Antistatic totes with up to 100 kg stand loose on a delivery robot's deck, and this top layer must hold them in place and lead their charge away. It lies on a flat plastic surface that starts to round off 17.4 mm inside a 470 × 704 mm outline with R900 ends and R58 corners; from the centre, six M6 screw heads, 10.5 mm across, stand 0.8 mm above that surface at x ±195, y −235, 0 and 235, an M4 bonding screw with a 9 mm washer sits at (−206, 270), and a 138 mm wide mast foot comes through at the front and ends at y −270. Nearly empty, the robot may brake at 3.5 m/s²; the tote's foot measures 411 × 301 mm, and the yearly need is 300.

Braking at 3.5 m/s² asks for a friction of 3.5 / 9.81 = 0.36, which rubber gives and bare plastic may not. I choose NBR filled with carbon, so the sheet itself conducts and no wires or foil are needed. Its resistance has to be measured on the finished deck.

The sheet is 2 mm thick, which puts the screw heads 1.2 mm below its surface, where a tote slides over them. Their holes are 13 mm wide. The bonding screw's hole is only 4.5 mm, so the 9 mm washer presses on rubber all round and makes the contact. But washer and head then stand about 2.7 mm above the mat, and a centred tote reaches x −205.5: with the screw at (−206, 270), a tote set back past y 266 would catch on it or stand tilted. So I put this hole at (−110, −295), beside the mast's foot, where a tote set square can't reach. I ask the designers of the plastic cover and of the deck plate under it to move the screw's hole and its nut to the same place.

The edge lies 20 mm inside the outline, short of the rounding, where it would peel. That leaves a mat 430 mm wide for a 411 mm foot. A notch of 142 mm clears the mast's foot. Laser cutting from sheet needs no die.

CAD program (CadQuery, mm):

```python
"""Deck mat."""

import cadquery as cq


def both(*points):
    """Each point, followed by its mirror image on the other side of the robot."""
    return [(side * p[0], *p[1:]) for p in points for side in SIDES]


SIDES = (1, -1)  # the robot's left, then its right
CLEAR = {3: 3.4, 4: 4.5, 5: 5.5, 6: 6.6, 8: 9}  # ISO 273, medium
WIDTH, LENGTH, BOW_R, CORNER_R = 470, 704, 900, 58
POST_X = 195
ROUTED_R = 8
MAST_D = 60
MAST_FRONT = -335
MAST_BACK = MAST_FRONT + MAST_D
FOOT_W = 138
BEARER_YS = (-235, 0, 235)
BUSH_X = POST_X
DECK_HOLES = both(*[(BUSH_X, y) for y in BEARER_YS])
MAT_T, MAT_INSET, SCREW_WELL = 2, 20, 13
NOTCH_W, NOTCH_Y = FOOT_W + 4, MAST_BACK + 7
EARTH_AT = (-110, -295)  # beside the mast's foot, where a tote set square can't reach the screw


def plan(thickness, inset=0):
    """The base seen from above: straight sides, bowed ends, round corners."""
    outline = cq.Workplane("XY").rect(WIDTH - 2 * inset, 2 * LENGTH).extrude(thickness)
    for end in (-1, 1):
        bow = (
            cq.Workplane("XY")
            .center(0, end * (BOW_R - LENGTH / 2))
            .circle(BOW_R - inset)
            .extrude(thickness)
        )
        outline = outline.intersect(bow)
    return outline.edges("|Z").fillet(CORNER_R - inset)


def span(thickness, width, y0, y1, radius, x=0):
    """A rounded rectangle from y0 to y1."""
    return (
        cq.Workplane("XY")
        .center(x, (y0 + y1) / 2)
        .rect(width, y1 - y0)
        .extrude(thickness)
        .edges("|Z")
        .fillet(radius)
    )


def deck_notch(thickness):
    return span(thickness, NOTCH_W, -LENGTH / 2 - 20, NOTCH_Y, ROUTED_R)


inset = MAT_INSET
thickness = MAT_T
hole = SCREW_WELL
earth_hole = CLEAR[4]

result = (
    plan(thickness, inset)
    .cut(deck_notch(thickness))
    .cut(cq.Workplane("XY").pushPoints(DECK_HOLES).circle(hole / 2).extrude(thickness))
    .cut(cq.Workplane("XY").pushPoints([EARTH_AT]).circle(earth_hole / 2).extrude(thickness))
)
```
